A round stool seat needs its padding: the body that a player of up to 1,335 N sits on for hours, and that keeps the sewn cover tight. It is glued to a flat board 343 mm across, from which four nut flanges stand out, 17 mm in diameter and 1.2 mm thick. With the cover closed there is 107.5 mm from the board to the inside of the sitting face. The cover is 343 mm across inside, but within 30 mm of the sitting face its seam allowances reduce that to 339 mm. The top cloth stretches to follow the padding's shape. Mass matters, and 0.6 kg is the most we can allow. Yearly need: 20,000.

To keep a cover tight, the padding has to be larger than the space it fills. I make it 113.5 mm high, which the cover squeezes by 6 mm, and 343.8 mm across.

It is cold-cure polyurethane at 50 kg/m³. The volume is about 10.3 litres, so it weighs 0.51 kg. At 20,000 a year a mould beats cutting and gluing layers, and it gives the rounded edge for nothing. The sitting face is flat over 260 mm and then curves down over 19 mm, so the thighs meet no hard corner.

Near the sitting face the side is stepped in to 339 mm, which leaves room for the seam allowances so that they don't show as a ridge. A 3 mm slope leads out to the full width. The shape only widens toward the board, so it lifts out of a deep bowl. The flat glue face forms against the lid, where the air escapes. The nut flanges simply press into the foam.

CAD program (CadQuery, mm):

```python
"""Foam core, lying on its sitting face; Z = 0 is the outside of the cover, 1 mm below the foam."""

import cadquery as cq

SEAT_D, SEAT_H = 345, 127
CLOTH, LINING = 1, 0.5  # cover and bottom cover
BAND_R = SEAT_D / 2 - CLOTH
BOARD_T = 18
BOARD_Z = SEAT_H - LINING - BOARD_T
SEAM_Z = 20
CROWN_D = 260
PANEL_LAP = 11
SQUEEZE = 6
SPREAD = 0.4


def pad_section(inset):
    """Half section of the padding, from the sitting face to the end of the cover's seam allowances."""
    r, top = BAND_R - CLOTH - inset, SEAM_Z + PANEL_LAP
    return (
        cq.Workplane("XZ")
        .moveTo(0, inset)
        .lineTo(CROWN_D / 2, inset)
        .ellipseArc(r - CROWN_D / 2, SEAM_Z - inset, 270, 360)
        .lineTo(r, top)
        .lineTo(0, top)
        .close()
    )


low, high, r = SEAM_Z + PANEL_LAP, BOARD_Z + SQUEEZE, BAND_R + SPREAD
pad = pad_section(CLOTH).revolve(360, (0, 0, 0), (0, 1, 0))
foam = (
    cq.Workplane("XZ")
    .polyline([(0, low), (BAND_R - 2 * CLOTH, low), (r, low + 3 * CLOTH), (r, high), (0, high)])
    .close()
    .revolve(360, (0, 0, 0), (0, 1, 0))
    .union(pad)
)

result = foam
```
